A bundle of cables and air hoses, 56 mm across, runs up a fixed steel sleeve in the middle of a robot's turning base and is twisted by half a turn either way, all day. Both mouths of the sleeve, bore 86 mm, need a guard against chafing, and the same piece should serve both. From the sleeve's end face as datum: at the bottom there is a recess 99 mm across and 6.2 deep, then a 90 mm hole, 9.8 long, that leads on through the floor. At the top there are 22 mm of height in a 106 mm bore. It must not work loose. That makes 300 pieces a year.

The bundle rubs as it twists, so I want a smooth, slippery plastic that can also be pressed in: acetal. At 300 a year it is turned from tube, with no mould.

The bore is 78 mm, which leaves the 56 mm bundle 22 mm of freedom. Its mouth has a 3 mm chamfer and its inner end 2 mm, so no cable lies on a sharp edge. The shank is 20 long and 86.1 across, a press fit of 0.1 in the sleeve with a wall of 4 mm.

A press fit in plastic may relax, so a collar 98 across and 6 thick backs it up. At the bottom the collar is shut in between sleeve and recess with 0.2 mm to spare. A nose 88 across and 12 long goes on through the floor's hole and covers its edge. At the top, collar and nose take 18 of the 22 mm, so the liner can rise only 4 mm.

The part in build123d (millimetres):

```python
"""Sleeve liner, the way up that it has at the bottom. z = 0 is the nose's open end; the sleeve's end face lies at z = 18."""

import math
from typing import NamedTuple
from build123d import *

class Hub(NamedTuple):
    """A circle that an outline wraps."""
    x: float
    z: float
    r: float


def down(z, at=(0, 0)):
    return Plane((*at, z), x_dir=(1, 0, 0), z_dir=(0, 0, -1))


LEAD_IN = 1
DRILL_POINT, JIG_POINT = 140, 118
PITCH = {3: 0.5, 4: 0.7, 5: 0.8, 6: 1, 8: 1.25, 10: 1.5, 12: 1.75, 16: 2, 20: 2.5}
TAP_DRILL = {3: 2.5, 4: 3.3, 5: 4.2, 6: 5, 8: 6.8, 10: 8.5, 12: 10.2, 16: 14, 20: 17.5}
SLEEVE_BORE = 86
LINER_BORE, LINER_NOSE, LINER_COLLAR, LINER_SHANK = 78, (88, 12), (98, 6), 20  # a bush in each mouth of the sleeve
LINER_HEAD = LINER_NOSE[1] + LINER_COLLAR[1]


def outline(points):
    """A closed outline, counter-clockwise. (x, y) is a sharp corner, (x, y, r) a rounded one."""
    radii = [p.r if isinstance(p, Hub) else 0 for p in points]
    runs = []
    for k, point in enumerate(points):
        n = (k + 1) % len(points)
        a, b = Vector(*point[:2]), Vector(*points[n][:2])
        way = (b - a).normalized().rotate(Axis.Z, math.degrees(math.asin((radii[k] - radii[n]) / (b - a).length)))
        out = Vector(way.Y, -way.X)
        runs.append([a + out * radii[k], b + out * radii[n], way])
    arcs = []
    for k, point in enumerate(points):
        before, after = runs[k - 1], runs[k]
        if len(point) == 3:
            if not radii[k]:
                trim = point[2] * math.tan(math.radians(before[2].get_angle(after[2])) / 2)
                before[1], after[0] = before[1] - before[2] * trim, after[0] + after[2] * trim
            arcs.append(Edge.make_tangent_arc(before[1], before[2], after[0]))
    face = Face(Wire([*(Edge.make_line(a, b) for a, b, _ in runs), *arcs]))
    return face if face.normal_at().Z > 0 else -face


def prism(face, plane, length):
    with BuildPart() as body:
        extrude(plane * face, length, dir=plane.z_dir)
    return body.part


def turned(profile):
    """A body of revolution about z, from (radius, z) corners."""
    with BuildPart() as body:
        revolve(Plane.XZ * outline(profile), Axis.Z)
    return body.part


def bevelled(points):
    """A lathe profile of (radius, z) corners; a third number is a chamfer on that corner."""
    out = []
    for k, point in enumerate(points):
        here = Vector(*point[:2])
        around = [Vector(*points[n % len(points)][:2]) for n in (k - 1, k + 1)]
        out += [tuple(here + (p - here).normalized() * point[2])[:2] for p in around] if len(point) == 3 else [point]
    return out


def oblong(a, b, width):
    return outline((Hub(*a, width / 2), Hub(*b, width / 2)))


def thread_pitch(cut):
    return cut.fine or PITCH.get(cut.d, 1)


def drill_depth(cut):
    """How deep the drill's full diameter goes."""
    if cut.through or cut.jigged:
        return cut.depth
    return cut.depth + {"tap": 3 * thread_pitch(cut), "ream": 2}.get(cut.kind, 0)


def drill_size(cut):
    return {"tap": cut.d - cut.fine if cut.fine else TAP_DRILL.get(cut.d), "ream": cut.d - 0.2}.get(cut.kind, cut.d)


def hollow_of(cut):
    """What one feature takes away, below z = 0."""
    if cut.kind == "slot":
        end = (cut.d[0] - cut.d[1]) / 2
        return prism(oblong((-end, 0), (end, 0), cut.d[1]), down(0), cut.depth)
    r, depth = cut.d / 2, cut.depth
    if cut.kind == "seat":
        wall = [(r, -depth), (r, -cut.lead[0]), (r + cut.lead[0] * math.tan(math.radians(cut.lead[1])), 0)]
    elif cut.kind in ("mill", "room") or cut.through:
        wall = [(r, -depth), (r, 0)]
    else:
        core, deep = drill_size(cut) / 2, drill_depth(cut)
        tip = deep + core / math.tan(math.radians((JIG_POINT if cut.jigged else DRILL_POINT) / 2))
        return turned(list(dict.fromkeys([(0, -tip), (core, -deep), (core, -depth), (r, -depth), (r, 0), (0, 0)])))
    return turned([(0, -depth), *wall, (0, 0)])


def machined(cuts):
    """The solids that a list of features takes away."""
    shapes = [(cut, hollow_of(cut).solid()) for cut in cuts if cut.kind not in ("face", "spigot")]
    return [shape.moved(cut.plane.location * Location(spot)) for cut, shape in shapes for spot in cut.spots]


C = LEAD_IN
LINER_LENGTH = LINER_HEAD + LINER_SHANK
SLEEVE_LINER = bevelled([(LINER_BORE / 2, 0, 3), (LINER_NOSE[0] / 2, 0, C), (LINER_NOSE[0] / 2, LINER_NOSE[1]), (LINER_COLLAR[0] / 2, LINER_NOSE[1], 0.5), (LINER_COLLAR[0] / 2, LINER_HEAD),
                         (SLEEVE_BORE / 2 + 0.05, LINER_HEAD), (SLEEVE_BORE / 2 + 0.05, LINER_LENGTH, C), (LINER_BORE / 2, LINER_LENGTH, 2)])
profile = SLEEVE_LINER
cuts = ()

with BuildPart() as piece:
    add(turned(profile))
    if cuts:
        add(machined(cuts), mode=Mode.SUBTRACT)

result = piece.part
```
